- Conducts coating current from a tank's saddles to the racks of parts that hang from it.
- Current: 300 A, fed at two saddle contacts, 1,222 mm either side of the middle.
- A steel carrier, 40 mm high and 2,490 mm long, lies flat against its back and takes most of the weight. Fully loaded it sags 17 mm between the saddles, and this part bends with it.
- Steel uprights, 40 mm wide, cross its front face 1,110 mm either side of the middle. They are bolted through to the carrier with two M8 bolts each.
- Racks hook over both bars; the front must offer them bare metal.
- Length available: 2,600 mm. Paint mist, rinse water, daily cleaning.
- 40 a year.

Current and contact call for copper, left bare. I take a standard flat, 40 mm high to match the carrier and 8 mm thick, sawn to 2,550 mm so that it runs past the contacts.

The narrowest section is at the uprights, where two 9 mm holes leave 22 × 8 = 176 mm². Even with all 300 A through one side, that is 1.7 A/mm², which keeps the bar cool.

Bending with the carrier, the copper sees about 12 × 120,000 × 17 × 20 / 2,444² = 82 MPa at its edges. Annealed copper would take a set, so soft stock is ruled out.

The 9 mm holes, two at each upright and one at each contact, take M8 bolts. Two 6.6 mm holes at 445 mm either side of the middle clamp the copper to the carrier between the uprights, so both bend together. There is one more 6.6 mm hole near each end. All are drilled in the same jig as the carrier's.

The part in build123d (millimetres):

```python
"""Flight bar."""

from build123d import *

SIDES = (-1, 1)
BACK = (0, 1, 0)
STANDING = (Align.CENTER, Align.CENTER, Align.MIN)
CLEAR = {3: 3.2, 4: 4.5, 5: 5.5, 6: 6.6, 8: 9, 10: 11, 12: 13.5, 14: 15.5, 18: 18.5, 22: 22.5}  # clearance holes
UPRIGHT_X = 1110
UPRIGHT = (40, 10)
COPPER = (2550, 8, 40)
COPPER_EYE_X = 1263
CONTACT_X = 1222
CONTACT_T = 6
RACK_BOLT_X = 445
BAR_BOLT_ZS = (-10, 10)
BAR_BOLTS = [(s * x, under_head, z) for s in SIDES  # x, what lies between head and copper, z
             for x, under_head, zs in ((UPRIGHT_X, UPRIGHT[1], BAR_BOLT_ZS), (CONTACT_X, CONTACT_T, (0,))) for z in zs]
RACK_BOLTS = [(s * RACK_BOLT_X, z) for s in SIDES for z in BAR_BOLT_ZS]


def holes(mouths, way, d, depth):
    """Holes in the piece that is being built."""
    with Locations(*[Plane(mouth, z_dir=way) for mouth in mouths]):
        Cylinder(d / 2, depth, align=STANDING, mode=Mode.SUBTRACT)


def drilled_flat(size):
    with BuildPart() as bar:
        Box(*size)
        holes([(x, -size[1] / 2, z) for x, _, z in BAR_BOLTS], BACK, CLEAR[8], size[1])
        holes([(x, -size[1] / 2, z) for x, z in RACK_BOLTS], BACK, CLEAR[6], size[1])
    return bar.part


with BuildPart() as bar:
    add(drilled_flat(COPPER))
    holes([(s * COPPER_EYE_X, -COPPER[1] / 2, 0) for s in SIDES], BACK, CLEAR[6], COPPER[1])

result = bar.part
```
